- The hard core of a floor robot's drive wheel; a rubber tyre is moulded round it.
- Datum: wheel axis, with z = 0 at the tyre's inner face, and z pointing out toward the swing arm.
- Tyre: 72 mm across and 17 mm wide, with tread 2.5 mm deep and at least 2 mm of rubber below it.
- Shaft: comes from the arm, 7.9 mm across, and ends at z = 3.2. Two flats, 5.4 mm apart, run from there to z = 9.2. A 2.9 mm screw enters its end from the inner side.
- Bearing: inner ring 10.6 mm across, its face at z = 11.6. The wheel must bear on this ring only.
- Arm: a 19.6 mm bearing boss starts at z = 11.6; the arm's flat face lies at z = 17.6. Below the axle and toward the robot's rear, this face reaches only 17.3 mm from the axis.
- Loads: 16 N standing; 0.35 N m, 0.9 N m at peak, both ways; knocks from door thresholds.
- Hair must be kept from the bearing.
- 400,000 a year.

Hair reaches a bearing through the gap beside the wheel, so the wheel is a dish, open toward the arm, with a collar round the bearing boss. The rim alone wouldn't keep hair from the bearing: below and behind the axle the arm ends 17.3 mm from the axis and the rim's inside is at 29 mm, which leaves an opening 11.7 mm wide. The collar is 21 mm across inside at its mouth and 24 mm outside at the web, so the arm's face covers it all round. It runs from the web to z = 17, which takes it 5.4 mm over the boss; it clears the boss by 0.7 mm and the arm's face by 0.6 mm.

It is moulded in ABS, 62 mm across, which leaves 2.5 mm of rubber under the tread. The rim is 2 mm thick. A 2 mm web lies near the inner face, and six ribs, 1.3 mm thick, tie rim and hub together against knocks.

The hub is 12.4 mm across and narrows to 10.2 mm at z = 11.6, so it touches only the inner ring. Its socket has flats 5.6 mm apart, for 0.1 mm of play a side. At 0.9 N m the loaded halves of the flats press about 3.8 mm apart, with 237 N on some 17 mm² each: 14 MPa on average, which ABS stands. The screw passes through a 3.2 mm hole in the web.

The part in CadQuery (millimetres):

```python
"""Wheel."""

import math
import cadquery as cq

DRAFT = 0.6
MEDIUM = 2.9  # thread-forming screws
CLEAR = {MEDIUM: 3.2}
TRACK = 243
TYRE_W = 17
RIM_D = 62
TYRE_IN = (TRACK - TYRE_W) / 2


def spun(*profile):
    """The profile (radius, height) revolved about the z axis."""
    return cq.Workplane("XZ").polyline(profile).close().revolve(360, (0, 0, 0), (0, 1, 0))


def drawn_in(height):
    """How far a drafted wall moves inward over height."""
    return height * math.tan(math.radians(DRAFT))


WHEEL_BEARING_X, WHEEL_WEB, WHEEL_FLAT = (124.6, 129.6), (1, 3), 2.7


def flatted_bore(d, flat, start, end):
    """A round bore with two flats, narrowing from start down to end."""
    inset = drawn_in(start - end)
    bore = spun((0, end), (d / 2 - inset, end), (d / 2, start), (0, start))
    flats = (
        cq.Workplane("XZ")
        .polyline([(-flat + inset, end), (flat - inset, end), (flat, start), (-flat, start)])
        .close()
        .extrude(d, both=True)
    )
    return bore.intersect(flats)


def make_wheel():
    """Dished toward the arm, with a collar round the bearing boss that keeps hair out."""
    web_low, web_high = WHEEL_WEB
    hub_end = WHEEL_BEARING_X[0] - TYRE_IN
    rim_r, inner_r = RIM_D / 2, RIM_D / 2 - 2

    # rim and web
    wheel = spun(
        (0, web_low),
        (inner_r, web_low),
        (inner_r, 0),
        (rim_r, 0),
        (rim_r - drawn_in(TYRE_W), TYRE_W),
        (inner_r, TYRE_W),
        (inner_r - drawn_in(TYRE_W - web_high), web_high),
        (0, web_high),
    )

    # ribs
    rib = (
        cq.Workplane("XY", origin=(0, 0, web_high))
        .rect(RIM_D - 3, 1.3)
        .extrude(9 - web_high, taper=DRAFT)
    )
    for a in (0, 60, 120):
        wheel = wheel.union(rib.rotate((0, 0, 0), (0, 0, 1), a))

    # bearing boss
    wheel = wheel.union(
        spun((0, web_high), (6.2, web_high), (6.1, hub_end - 1), (5.1, hub_end), (0, hub_end))
    )
    wheel = wheel.union(
        spun((10.35, web_high), (12, web_high), (11.85, TYRE_W), (10.5, TYRE_W))
    )  # hair collar

    # bearing seat, flatted bore and screw hole
    seat = web_high + 6.1
    wheel = wheel.cut(
        cq.Workplane("XY", origin=(0, 0, seat)).circle(8.12 / 2).extrude(hub_end - seat)
    )
    wheel = wheel.cut(flatted_bore(8.12, WHEEL_FLAT + 0.1, seat, web_high))
    return wheel.cut(cq.Workplane("XY").circle(CLEAR[MEDIUM] / 2).extrude(web_high))


result = make_wheel()
```
